- End of a drive axle; holds both kingpin bearings of a steered wheel that carries 240 kN, and 290 in a dip.
- Datum: where the kingpin's axis crosses the wheel's axis.
- Inboard, at 255 mm, it joins a steel box beam 380 wide and 440 high.
- Bearings 180 mm across and 63 high, above and below; their inner faces are at ±185. Each has a seal 180 x 12 outside it.
- The knuckle's ears turn above and below at ±268, its wall 125 mm outboard, through 39° each way. Two ribs on this wall, beside the lower ear, have faces splayed by 22°, also 125 from the kingpin's axis. Two stop screws on it meet the upper ear's sides just past full lock.
- A half shaft runs on the wheel's axis in a 90 mm bush, with a flange 110 x 5 at its outboard end and a 125 x 12 seal outboard of that. Its joint, 140 across, turns at the datum.
- A 16 mm sensor rod stands on the kingpin's axis. Grease must not escape into the axle.
- Wheel load acts 390 mm outboard. Sideways, lower bearing: up to 900 kN.
- 160 a year, for either side.

Two thick ears on a foot, with a gap for the joint, suit a casting; it must also weld to the beam, so it is cast steel. It is poured foot up between two slab cores, with 1.5° of draft, and bored after welding so that both kingpin seats line up.

The lower ear takes the load. At its root it is 436 wide and 115 thick: 290 kN x 180 mm gives 54 MPa. The 900 kN along this ear add about 30 MPa. It is weakest across the bearing seat: about 14,800 mm² are left there. The 900 kN and the wheel's 290 both press on the seat's outboard half, and their lines meet on the kingpin's axis at the taper bearing's pressure centre, 40 mm off the middle of this section. They give 61 MPa of pull and 168 of bending, about 230 in all. The cast steel must therefore be a weldable grade that yields at 350 MPa or more, 1.5 times that. The ears end in a radius of 118 and clear the knuckle's wall and ribs by 7.

The foot is 75 thick, 440 wide and 520 high, so it overlaps the beam all round and gives the weld a ledge. Each bearing seat is 75 deep and has a closed floor of about 33 mm; the rod's hole is blind, which keeps the grease in. Having both seats alike makes one casting fit all four corners. Small holes clamp it for machining.

CAD program (build123d, mm):

```python
"""Axle yoke. The origin is the brief's datum; z runs outboard along the wheel's axis, and y up along the kingpin's."""

import math
from functools import cache
from build123d import *

def sin(degrees):
    return math.sin(math.radians(degrees))


def cos(degrees):
    return math.cos(math.radians(degrees))


def tan(degrees):
    return math.tan(math.radians(degrees))


PLATE = 10
HEAVY = 20
CLEAR = {3: 3.4, 6: 6.6, 8: 9, 10: 11, 12: 13.5, 14: 15.5, 16: 17.5, 20: 22, 24: 26}
LEAD_IN = 1
TOOLING_HOLE = 8
BORE_FIT = 0.06
SLIDE_FIT = 0.03  # the sensor rod's hole under the rod, which is pressed in
YOKE_FOOT, YOKE_BASE, YOKE_W, YOKE_H, YOKE_R, YOKE_IN = -255, -180, 440, 520, 118, 145
KINGPIN_BEARING = (100, 180, 63, 48)
KINGPIN_SEAL = (120, 180, 12)
SHAFT_SEAT = 90
SHAFT_SEAL = (100, 125, 12)
SEAL_ROOM = 18
KINGPIN_FLOOR = YOKE_H / 2 - KINGPIN_SEAL[2] - KINGPIN_BEARING[2]
DOWN = (Align.CENTER, Align.CENTER, Align.MAX)
CUT = Mode.SUBTRACT


def outline(*corners):
    """A face through corners (u, v), rounded where a corner gives (u, v, radius)."""
    points, runs = [Vector(c[0], c[1]) for c in corners], []
    for k, (p, corner) in enumerate(zip(points, corners)):
        if len(corner) < 3:
            runs.append((p,))
            continue
        a, b = (points[k - 1] - p).normalized(), (points[(k + 1) % len(points)] - p).normalized()
        half, r = a.get_angle(b) / 2, corner[2]
        runs.append((p + a * (r / tan(half)), p + (a + b).normalized() * (r / sin(half) - r), p + b * (r / tan(half))))
    edges = []
    for run, following in zip(runs, runs[1:] + runs[:1]):
        if len(run) == 3:
            edges.append(Edge.make_three_point_arc(*run))
        if (following[0] - run[-1]).length > 1e-6:
            edges.append(Edge.make_line(run[-1], following[0]))
    return Face(Wire(edges))


def symmetric(*half):
    """An outline whose right half is given."""
    return outline(*half, *[(-c[0], *c[1:]) for c in reversed(half) if c[0]])


def stepped(start, *steps):
    """Half section (r, z) of a turned shape from z = start, through steps (diameter, to z); a third number chamfers that step's far end, a fourth its near end."""
    points = []
    for d, end, far, near in [(*s, 0, 0)[:4] for s in steps]:
        way, r = math.copysign(1, end - start), d / 2
        points += [(r - near, start), (r, start + way * abs(near))] if near else [(r, start)]
        points += [(r, end - way * abs(far)), (r - far, end)] if far else [(r, end)]
        start = end
    return points


def turned(outside, inside=None):
    """The face that a turned shape is revolved from."""
    inside = inside or [(0, outside[0][1]), (0, outside[-1][1])]
    return Plane.XZ * outline(*outside, *reversed(inside))


def blind_hole(d, depth, point=118):
    """A drilled hole, down from z = 0."""
    return Solid.revolve(turned([(d / 2, 0), (d / 2, -depth), (0.01, -depth - d / 2 / tan(point / 2))]), 360, Axis.Z)


def seat_bore(d, depth):
    """A bore with its lead-in, down from z = 0."""
    return Solid.revolve(turned(stepped(0, (d, -depth, 0, -LEAD_IN))), 360, Axis.Z)


DRAFT = 1.5
YOKE_RELIEF = (160, 2)
MAGNET_ROD = 16
ROD_DEPTH = 20


def yoke_ear():
    """Seen along the kingpin: drafted through the foot, then tapering to a round tip."""
    half = YOKE_W / 2
    narrow = half - (YOKE_BASE - YOKE_FOOT) * tan(DRAFT)
    turn = math.degrees(math.atan2(-YOKE_BASE, narrow) - math.acos(YOKE_R / math.hypot(YOKE_BASE, narrow)))
    x, s = YOKE_R * cos(turn), -YOKE_R * sin(turn)
    corners = [Vector(x, s), Vector(narrow, YOKE_BASE), Vector(half, YOKE_FOOT), Vector(-half, YOKE_FOOT), Vector(-narrow, YOKE_BASE), Vector(-x, s)]
    return Face(Wire([*(Edge.make_line(a, b) for a, b in zip(corners, corners[1:])), Edge.make_three_point_arc(corners[-1], (0, YOKE_R), corners[0])]))


YOKE_CLAMPS, EAR_CLAMPS = [(x, y) for x in (-205, 205) for y in (-80, 0, 80)], [(x, -140) for x in (-150, 0, 150)] + [(x, -50) for x in (-120, 120)]


@cache
def yoke_casting(height=YOKE_H):
    tip = YOKE_R + PLATE
    with BuildPart() as piece:
        extrude(Plane.XZ * yoke_ear(), amount=height / 2, both=True)
        with BuildSketch(Plane.YZ):
            add(symmetric((YOKE_IN + (tip - YOKE_BASE) * tan(DRAFT), tip), (YOKE_IN, YOKE_BASE, HEAVY)))
        extrude(amount=YOKE_W, both=True, mode=CUT)
    return piece.part


def kingpin_planes(height):
    """The top and the bottom face of a yoke or knuckle; x runs along the wheel's axis."""
    return [Plane((0, way * height / 2, 0), x_dir=(0, 0, 1), z_dir=(0, way, 0)) for way in (1, -1)]


@cache
def make_axle_yoke():
    seat = YOKE_H / 2 - KINGPIN_FLOOR
    with BuildPart() as piece:
        add(yoke_casting())
        with Locations(YOKE_CLAMPS), Locations(Plane.XY.offset(YOKE_BASE)):
            Hole(TOOLING_HOLE / 2)  # these hold it for milling, and lie outside the beam and its oil
        with Locations(Plane.XZ), Locations(EAR_CLAMPS):
            Hole(CLEAR[8] / 2)
        with Locations(Plane.XY.offset(YOKE_BASE)):
            add(seat_bore(SHAFT_SEAL[1], SEAL_ROOM), mode=CUT)
        with Locations(Plane.XY.offset(YOKE_BASE - SEAL_ROOM)):
            add(seat_bore(SHAFT_SEAT, YOKE_BASE - SEAL_ROOM - YOKE_FOOT), mode=CUT)
        for plane in kingpin_planes(YOKE_H):
            with Locations(plane):
                add(seat_bore(KINGPIN_BEARING[1] - BORE_FIT, seat), mode=CUT)
                Cylinder(YOKE_RELIEF[0] / 2, seat + YOKE_RELIEF[1], align=DOWN, mode=CUT)
                add(blind_hole(MAGNET_ROD - SLIDE_FIT, seat + YOKE_RELIEF[1] + ROD_DEPTH, 140), mode=CUT)  # blind, so that the grease stays in
    return piece.part


result = make_axle_yoke()
```
